Behind a shear's blade, offcuts up to 2000 x 770 x 3 mm fall on the upper edge of a chute made of 2 mm sheet, which would buckle under them. A beam under that edge must catch them without a lasting bend: 36 kg from 270 mm up is 96 J. The middle of so wide a sheet comes down 95 mm behind the edge, so 95² / (95² + 770² / 12) = 15% of that stays in its tipping, and the beam gets 81 J, spread along the length as a rule. It is held at its ends by two upright plates whose inner faces are 2010 mm apart, and lies against the underside of the sheet, which slopes at 30 degrees; 60 machines a year.

Here the beam has to store energy, not just carry a weight, so yield strength counts by its square. I use a square tube 40 x 40 x 4 in S355. If its ends can tilt a little with the plates, it takes an estimated 90 J elastically over 2010 mm when the blow is spread along it; stiffly held ends would take less, so this is to be tested. In S235 the same tube would take (235 / 355)² = 0.44 of that, some 40 J, and stay bent.

The weak case is an offcut that lands on one point: there the tube takes only about 56 J. I accept that, since a raked blade frees the sheet from one end and lets it down gradually.

A square tube lies flat against the sloping sheet and can be welded to it along its edges. It is sawn to length with square ends, which butt against the two plates. Nothing else is machined.

CAD program (FreeCAD, mm):

```python
"""Chute ridge. A tube from hook to hook under the tray's ridge, on which the wide offcuts land"""

import FreeCAD as App
import Part
from FreeCAD import Vector

HOOK_X = 1015
HOOK_T = 20
RIDGE_W = 40
RIDGE_WALL = 4


def oblong(span, width, radius):
    """A square bar along x, centred on the origin, with its long edges rounded."""
    bar = Part.makeBox(span, width, width, Vector(-span / 2, -width / 2, -width / 2))
    long_edges = [e for e in bar.Edges if e.BoundBox.XLength > span / 2]
    return bar.makeFillet(radius, long_edges)


span, inside = 2 * HOOK_X - HOOK_T, RIDGE_W - 2 * RIDGE_WALL
tube = oblong(span, RIDGE_W, 2 * RIDGE_WALL).cut(oblong(span, inside, RIDGE_WALL))

result = tube
Part.show(result)
```
